- Datum: X from the centre line, Y from the case's foot, Z rearward from the parting.
- Job: back half of a handheld detector's case, holding three AAA cells (at most 10.5 × 44.5 mm) with axes at X 0, ±10.8 and Z 7.1.
- Contacts: 0.4 mm steel, 9 and 19.8 mm wide, pushed in from behind; faces 50.6 mm apart about Y 44.5.
- Door: 35.6 × 70.4 × 1.5 mm, Y 7.6 to 78, outside at Z 14.2. Two 6 mm tabs at X ±9 go under the wall above it; M2 screw at (0, 11.5), often undone.
- Front shell: 4.8 mm bosses reach Z 3.5 at (±13, 11.5), (±19.5, 122), for 2.2 mm screws. Their Y spacing scatters by ±0.4 mm. A lip along the shell's sides and foot reaches Z 1.2, 1.05 mm inside this shell's outer face (1.35 mm at the foot).
- Circuit board: back at Z −2, pushed by keys and display. Buzzer at (0, 107).
- End wall, Y 129.5, 2 mm: hooks at X ±13.7, ±24.4 pull 80 N each. The probe's four 0.9 mm wires pass through it near X 0.
- Rubber skin outside, 1.6 mm. 50,000 a year.

Most of this shell is a battery well, with pockets and slots that all open to the rear or to the parting. That suits injection moulding in ABS.

The well's floor is at Z 1.95, so the largest cell ends at 12.45, 0.25 mm under the door. Low ribs part the cells. Each contact has its own slot, with ledges in front of its edges, and the two narrow ones have holes in the floor for their solder tags.

The upper sockets for the front bosses are round and set the end walls in line for the hooks. The lower sockets and screw holes are slots 0.6 mm longer than wide, which take up the scatter in spacing. The door's screw gets a brass insert, since a thread in ABS would wear.

Two posts behind the keys and two ribs behind the display end at Z −2, right at the board's back, and support it when it is pushed. Seven 1.8 mm holes let the buzzer out.

The model, in FreeCAD:

```python
"""Rear shell."""

import math
import FreeCAD as App
import Part
from FreeCAD import Vector

WALL, SKIN, STEP, DRAFT = 2, 1.6, 0.8, 1.5  # ABS, TPE, height of the red panels in the TPE
BOTTOM = 4.2
SEAM = 129.5
RAMP = (72, 78)  # the slope from the keys up to the display
HEAD_FACE = 14.2
DEEP = HEAD_FACE + STEP
ROWS = [(0, 22.5, 9.5, 4), (4, 26, 12.5, 5.3), (31.5, 28, 12.5, 5.3), (37, 26.7, 11.8, 4.7), (50, 27.1, 11.8, 4.8),
        (61, 27.8, 11.8, 4.8), (RAMP[0], 28.8, 11.8, 4.8), (RAMP[1], 30.7, DEEP, 5.3), (SEAM + 1, 30.7, DEEP, 5.3)]
BACK_PANEL = [(19, 6.2, 1), (20, RAMP[0], 0), (23.8, RAMP[1] + 4, 0), (23.8, 126, 2)]
LIP, LAND = 1.2, 0.95  # the front shell's lip, and the rear shell's rim outside it
CLEAR = 2.5
SCREW_HEAD = 4.8
BOSS = 5
FOOT_SCREWS, TOP_SCREWS = [[(-x, y), (x, y)] for x, y in ((13, 11.5), (19.5, 122))]
BOSS_END, DOWEL, BOSS_FLOOR, RIB = 1.5, 2, 1.6, 1.2  # the front shell's bosses enter the rear shell's as dowels
FOOT_SLOT = 0.6  # the upper dowels set the shells' ends in line; the lower ones and their screws lie in slots, so much longer than wide
SCREW_SEAT = BOSS_END + DOWEL + BOSS_FLOOR
HEAD_IN = HEAD_FACE - STEP - WALL
DISPLAY_Y = 97.8
BOARD_RIBS = [(x, DISPLAY_Y - 6) for x in (-22.5, 22.5)]  # they take a push on the window to the rear shell
KEY_ROWS = (67.1, 56.1)
BOARD_Z = 2
CELL, CELL_PITCH, CELL_Z = (10.3, 44.3), 10.8, 7.1
STRIP = 0.4
PIP = 0.8
CONTACT_WIDTH = 9
SPRING_FITTED = 5.5
WELL_Y, WELL_WIDTH, WELL_FLOOR = 44.5, 3 * CELL_PITCH + 0.2, CELL_Z - CELL[0] / 2
WELL_SPAN = CELL[1] + PIP + SPRING_FITTED  # between the faces of the contacts
DOOR, DOOR_WIDTH, DOOR_ENDS, DOOR_TABS, DOOR_SCREW = 1.5, 35.6, (7.6, 78), (-9, 9), (0, 11.5)
DOOR_Z = HEAD_FACE - DOOR
DOOR_LENGTH = DOOR_ENDS[1] - DOOR_ENDS[0]
DOOR_Y = sum(DOOR_ENDS) / 2
DOOR_BOSS_Z = DOOR_Z - 1.7
TAB = 6
INSERT = (3, 4)
BUZZER_Y, SOUND_HOLE, SOUND_RING = 107, 1.8, 3.8
HOOKS = [(s * x, reach) for x, reach in ((13.7, 11), (24.4, 9.5)) for s in (-1, 1)]
HOOK = 2
HOOK_NECK = 7
LEAN = math.tan(math.radians(DRAFT))


def both(half):
    return half + [(-x, y, r) for x, y, r in reversed(half)]


def outline(place, corners, grow=0):
    """A polygon with rounded corners, grown all round."""
    points = [Vector(x, y, 0) for x, y, _ in corners]
    normals = [(b - a).normalize().cross(Vector(0, 0, 1)) for a, b in zip(points[-1:] + points, points)]
    turns = []
    for p, m, n, (*_, r) in zip(points, normals, normals[1:] + normals, corners):
        miter = (m + n) * (1 / (1 + m.dot(n)))
        if r:
            centre, radius = p - miter * r, r + grow
            turn = [centre + v * radius for v in (m, Vector(miter).normalize(), n)]
        else:
            turn = [p + miter * grow]
        turns.append([place(v.x, v.y) for v in turn])
    edges = []
    for turn, following in zip(turns, turns[1:] + turns[:1]):
        if len(turn) == 3:
            edges.append(Part.Arc(*turn).toShape())
        edges.append(Part.makeLine(turn[-1], following[0]))
    return Part.Wire(edges)


def stack(corners, *layers):
    """A ruled solid through layers (z, growth) of one outline."""
    wires = []
    for z, grow in layers:
        wires.append(outline(lambda x, y: Vector(x, y, z), corners, grow))
    return Part.makeLoft(wires, True, True)


def hull(inset=0):
    """Half of the case's body above the parting, with bevelled and blended sides."""
    wires = []
    for y, half, _, bevel in ROWS[1:]:
        w, h, b = half - inset, DEEP - inset, bevel - 0.6 * inset
        wires.append(outline(lambda x, z: Vector(x, y, z),
                             both([(w, 0, 0), (w - LEAN * (h - b), h - b, 3), (w - b, h, 3)])))
    return Part.makeLoft(wires, True, True)


def prism(points, direction):
    return Part.Face(Part.makePolygon(points + points[:1])).extrude(direction)


def between(part, y0, y1):
    """Cuts both ends with draft."""
    profile = [(y0 - LEAN, -2), (y1 + LEAN, -2), (y1 - 10 * LEAN, 20), (y0 + 10 * LEAN, 20)]
    keep = prism([Vector(-40, y, z) for y, z in profile], Vector(80, 0, 0))
    return part.common(keep)


def room(depth=WALL):
    return between(hull(SKIN + depth), BOTTOM + depth, SEAM - depth)


def rim(depth, end=SEAM - 4, start=BOTTOM):
    """The outline at the parting, so far inside the shell's outer face."""
    rows = [(start + depth, ROWS[1][1] + depth / 14), *[row[:2] for row in ROWS[2:-1]], (end, ROWS[-1][1])]
    return both([(half - SKIN - depth, y, 0) for y, half in rows])


def box(width, length, y, r=0, x=0):
    return [(x + u * width / 2, y + v * length / 2, r) for u, v in ((1, -1), (1, 1), (-1, 1), (-1, -1))]


def post(x, y, d, z0, z1, taper=0.5, slot=0):
    """A drafted cylinder, d across at z0 and narrower toward z1; a slot draws it out along Y."""
    end = d - 2 * abs(z1 - z0) * math.tan(math.radians(taper))
    wires = []
    for z, r in ((z0, d / 2), (z1, end / 2)):
        if slot:
            low, high = y - slot / 2, y + slot / 2
            wires.append(Part.Wire([
                Part.makeLine(Vector(x + r, low, z), Vector(x + r, high, z)),
                Part.Arc(Vector(x + r, high, z), Vector(x, high + r, z), Vector(x - r, high, z)).toShape(),
                Part.makeLine(Vector(x - r, high, z), Vector(x - r, low, z)),
                Part.Arc(Vector(x - r, low, z), Vector(x, low - r, z), Vector(x + r, low, z)).toShape(),
            ]))
        else:
            wires.append(Part.Wire([Part.makeCircle(r, Vector(x, y, z))]))
    return Part.makeLoft(wires, True, True)


def shell_blank():
    """A shell before it is hollowed: the body under the grip, and the panels that stand up through it."""
    blank = hull(SKIN).fuse(stack(both(BACK_PANEL), (HEAD_IN, 0.3), (HEAD_FACE, 0.25)))
    return between(blank, BOTTOM, SEAM)


def end_notch():
    """The ways through the end wall for the harness and the cap's hooks."""
    ways = []
    for x, width, height, angle in [(0, 14, 10, 75)] + [(x, HOOK + 0.85, 2 * HOOK_NECK + 0.1, 89) for x, _ in HOOKS]:
        low, high = width / 2, width / 2 - height / math.tan(math.radians(angle))
        profile = [(x - low, -height / 2), (x + low, -height / 2), (x + high, height / 2), (x - high, height / 2)]
        ways.append(prism([Vector(u, SEAM + 1, z) for u, z in profile], Vector(0, -(WALL + 2), 0)))
    return ways


def contact_places():
    """Middle x, width and end of the well (1: toward the display) of each contact."""
    return [(s * x, width, s) for s in (1, -1) for x, width in ((-CELL_PITCH / 2, CONTACT_WIDTH + CELL_PITCH), (CELL_PITCH, CONTACT_WIDTH))]


def make_rear_shell():
    shell = (
        shell_blank()
        .cut(room())
        .cut(stack(rim(LAND, SEAM - 3.8), (-1, 0), (LIP + 0.2, 0)))
        .cut(end_notch())
    )
    # Outside of the well, posts behind the keys, ribs behind the display, bosses
    shell = shell.fuse(stack(box(WELL_WIDTH, WELL_SPAN, WELL_Y, 0.5), (WELL_FLOOR - 1.5, 1.7), (HEAD_IN + 0.5, 1.9)))
    for s in (-1, 1):
        shell = shell.fuse(post(s * WELL_WIDTH / 2, sum(KEY_ROWS) / 2, 2.8, WELL_FLOOR - 1, -BOARD_Z))
    for x, y in BOARD_RIBS:
        shell = shell.fuse(stack(box(1, 16, y, 0, x), (-BOARD_Z, 0), (HEAD_IN + 0.5, 0.13)))
    # Ribs that tie the upper bosses to the end wall
    rib_room = room(WALL - 0.4)
    for x, y in TOP_SCREWS:
        rib = stack(box(RIB, 6, y + 3, 0, x), (BOSS_END, -0.1), (HEAD_IN + 0.5, 0))
        shell = shell.fuse(rib.common(rib_room))
    for places, slot in ((TOP_SCREWS, 0), (FOOT_SCREWS, FOOT_SLOT)):
        for x, y in places:
            shell = (
                shell.fuse(post(x, y, SCREW_HEAD + 3, HEAD_IN + 0.5, BOSS_END, 1))
                .cut(post(x, y, SCREW_HEAD + 0.2, DEEP, SCREW_SEAT, 0.7, slot))
                .cut(post(x, y, BOSS, BOSS_END, BOSS_END + DOWEL, slot=slot))
                .cut(post(x, y, CLEAR, 0, SCREW_SEAT, 0, slot))
            )
    shell = (
        shell.fuse(post(*DOOR_SCREW, 9.4, HEAD_IN + 0.5, DOOR_Z - 3.2))
        .fuse(post(*DOOR_SCREW, 2 * INSERT[0] + 0.5, DOOR_Z - 3, DOOR_BOSS_Z - INSERT[1] - 3))
        .cut(post(*DOOR_SCREW, 7.2, DEEP, DOOR_BOSS_Z))
        .cut(post(*DOOR_SCREW, INSERT[0], DOOR_BOSS_Z, DOOR_BOSS_Z - INSERT[1] - 1.5))
    )
    # Door seat, windows for its tabs, well, slots for the contacts
    shell = shell.cut(stack(box(DOOR_WIDTH, DOOR_LENGTH, DOOR_Y, 1), (DOOR_Z, 0.2), (DEEP, 0.2)))
    for x in DOOR_TABS:
        shell = shell.cut(stack(box(TAB + 0.6, 5, DOOR_ENDS[1] - 2.3, 0, x), (HEAD_IN - 0.5, 0), (DEEP, 0)))
    shell = shell.cut(stack(box(WELL_WIDTH, WELL_SPAN - 2.4, WELL_Y, 0.5), (WELL_FLOOR, 0), (DEEP, 0.15)))
    for x in (-CELL_PITCH / 2, CELL_PITCH / 2):
        shell = shell.fuse(stack(box(1, 30, WELL_Y, 0, x), (WELL_FLOOR - 0.5, 0), (WELL_FLOOR + 2.5, 0)))
    for x, width, end in contact_places():
        y = WELL_Y + end * (WELL_SPAN + STRIP) / 2
        shell = shell.cut(stack(box(width, STRIP, y, 0, x), (WELL_FLOOR, 0.08), (DEEP, 0.2)))
        shell = shell.cut(stack(box(width - 1.8, 2, y - end, 0, x), (WELL_FLOOR, 0), (DEEP, 0.12)))
        if width == CONTACT_WIDTH:
            shell = shell.cut(stack(box(3, 1.2, y - end * 0.4, 0, x), (0, 0), (WELL_FLOOR + 1, 0)))
    # Sound holes
    centres = [Vector(0, BUZZER_Y, HEAD_FACE)]
    for i in range(6):
        angle = math.radians(60 * i)
        centres.append(centres[0] + Vector(SOUND_RING * math.cos(angle), SOUND_RING * math.sin(angle), 0))
    holes = [Part.makeCylinder(SOUND_HOLE / 2, WALL + 1, centre, Vector(0, 0, -1)) for centre in centres]
    return shell.cut(holes).removeSplitter()


result = make_rear_shell()
Part.show(result)
```
